- Fixed axle for a small plastic gear on the roof of a gearbox in a robot vacuum; it must also keep the gear from climbing off.
- Datum: pin's axis, z from the floor, mm.
- Roof: acetal, with a blind bore of 1.78 from z 49.1 down to z 43.6; the pin is put in from above, last.
- Gear: acetal, bore 1.98, from z 49.3 to 55.4, 350 rpm.
- Side load: belt and teeth together, taken as 2 N at z 53.6.
- Indoor air, some damp, a little grease.
- 200,000 a year.

At 2 N, 4.5 mm above the roof, the pin sees 9 N mm. On a 1.8 mm diameter that is 9 / 0.57 = 16 MPa, so soft steel is ample and the size follows from the two bores: tight in the roof, 0.18 mm free in the gear.

I head it from wire, which wastes nothing and makes the retaining head in the same stroke. The head is 3.6 across and 1 high. It uses up 3.8 mm of wire, 2.1 diameters, which one blow can upset without buckling.

The shank is 12 mm long. Its lower part is knurled to bite into the acetal, and the part inside the gear stays smooth. A smooth shank would be held by only 0.02 mm of squeeze, less than a moulded bore varies, and could work loose and free the gear. The knurl is 12 straight ridges, rolled on after heading, 4.5 mm long from z 44 to 48.5, and 1.88 across its crests. They bite 0.05 mm deep into the wall of the roof's bore, and still pass through the gear's 1.98 bore. With the foot at the bottom of the bore, the head stands at z 55.6 and leaves the gear 0.4 mm of play in all. A chamfer starts the pin in its bore. Nickel plating keeps rust off.

CAD program (CadQuery, mm):

```python
"""Gear pin, knurled where it grips the roof."""

import cadquery as cq

ROOF = 34.5
GEAR_PIN_D = 1.8
MOTOR_FLAT = 15.1
MOTOR_PLAY = 0.1
BOX_SKIN = 1.3
BOX_FLOOR = ROOF + BOX_SKIN
SPLIT_Z = BOX_FLOOR + (MOTOR_FLAT + MOTOR_PLAY) / 2
BELT_Z = 53.6
PULLEY_W = 3.6
PULLEY_TOP = BELT_Z + PULLEY_W / 2
GEAR_PIN_Z = (SPLIT_Z + 0.2, PULLEY_TOP + 0.2)
KNURL_D, KNURL_L, RIDGES = 1.88, 4.5, 12  # across the crests, which pass through the gear's bore
KNURL_LOW = GEAR_PIN_Z[0] + 0.4  # just above the foot's chamfer


def turned(points):
    """Revolves an outline of (radius, z) about z."""
    return cq.Workplane("XZ").polyline(points).close().revolve(360, (0, 0, 0), (0, 1, 0))


GEAR_PIN_PROFILE = [
    (0, GEAR_PIN_Z[0]),
    (GEAR_PIN_D / 2 - 0.3, GEAR_PIN_Z[0]),
    (GEAR_PIN_D / 2, GEAR_PIN_Z[0] + 0.3),
    (GEAR_PIN_D / 2, GEAR_PIN_Z[1]),
    (1.8, GEAR_PIN_Z[1]),
    (1.8, GEAR_PIN_Z[1] + 0.7),
    (1.5, GEAR_PIN_Z[1] + 1),
    (0, GEAR_PIN_Z[1] + 1),
]


def knurl_ridge():
    """One straight ridge of the knurl, rooted in the shank."""
    crest = KNURL_D / 2
    return (
        cq.Workplane("XY", origin=(0, 0, KNURL_LOW))
        .polyline([(crest - 0.1, -0.1), (crest, 0), (crest - 0.1, 0.1)])
        .close()
        .extrude(KNURL_L)
    )


def make_gear_pin():
    pin = turned(GEAR_PIN_PROFILE)
    ridge = knurl_ridge()
    for i in range(RIDGES):
        pin = pin.union(ridge.rotate((0, 0, 0), (0, 0, 1), (i + 0.5) * 360 / RIDGES))
    return pin


result = make_gear_pin()
```
